- Carries the clothes in a nursery drawer whose front curves back at both ends.
- Datum: x from the drawer's mid-width; y from the cabinet's mid-depth, front negative.
- Sides: inner faces at x = ±351, with grooves 5 mm deep.
- Back: inner face at y = 177, groove 5 mm deep.
- Front: inner face flat at y = −247 as far as x = ±270, then curving back at R185. Its groove, 5 mm deep and 520 mm long, lies in the flat part only.
- All grooves are 6.5 mm high and level with each other.
- Goes in from the front, before the drawer front is glued on.
- Load: 300 N, spread.
- Painted; room air, damp at times.
- The same piece fits all three drawers: 9,000 a year.

A 6 mm plywood sheet slips into the 6.5 mm grooves with room for paint. Spanning 424 mm from back to front, 300 N spread over it gives 300 x 424 / 8 / (702 x 6² / 6) = 4 N/mm². It sags about 3 mm at most, before the side grooves help.

The board is 711 x 433 mm and enters each groove by 4.5 mm. The last 0.5 mm lets damp plywood swell without forcing the joints.

The front decides the outline. Its groove stops short of the curve, so the board has a straight tongue, 500 mm long, 10 mm clear of the groove at each end. Beside the tongue, the edge follows the front's inside at 0.5 mm, so small things can't drop through. The inner corners at the tongue have a 4 mm radius, which a router cuts in the same pass as the rest.

The part in FreeCAD (millimetres):

```python
"""Drawer bottom."""

import FreeCAD as App
import Part
from FreeCAD import Vector

WIDTH, DEPTH, CORNER = 940, 524, 200
SKIN = 15  # moulded panels
SEAM = 376  # centre to the shells' edges and to the faces of the inner walls
INNER_Y = DEPTH / 2 - SKIN
BOX_T = 12
BACK_Y = 177
BOTTOM_T = 6
GROOVE_DEPTH = 5
PLAY = 0.5
TONGUE_L = 500
TONGUE_R = 4
SLIDE_ROOM = 13
BOX_OUT = SEAM - SLIDE_ROOM
BOX_IN = BOX_OUT - BOX_T


def plan(inset):
    """The body's outline, drawn in by inset."""
    x, y = WIDTH / 2 - CORNER, DEPTH / 2 - CORNER
    centres = Part.makePolygon(
        [Vector(-x, -y), Vector(x, -y), Vector(x, y), Vector(-x, y), Vector(-x, -y)]
    )
    return Part.Face(centres.makeOffset2D(CORNER - inset))


reach = GROOVE_DEPTH - PLAY
limits = Part.makeBox(
    2 * (BOX_IN + reach),
    DEPTH,
    BOTTOM_T,
    Vector(-BOX_IN - reach, BACK_Y + reach - DEPTH, 0),
)
tongue = Part.makeBox(
    TONGUE_L, 2 * reach, BOTTOM_T, Vector(-TONGUE_L / 2, -INNER_Y - reach, 0)
)

bottom = plan(SKIN + PLAY).extrude(Vector(0, 0, BOTTOM_T))
bottom = bottom.common(limits).fuse(tongue).removeSplitter()

# the tongue's inner corners, where it leaves the front edge
front_y = -INNER_Y + PLAY
corners = [
    edge
    for edge in bottom.Edges
    if abs(abs(edge.CenterOfMass.x) - TONGUE_L / 2) < 1
    and abs(edge.CenterOfMass.y - front_y) < 1
]

result = bottom.makeFillet(TONGUE_R, corners)
Part.show(result)
```
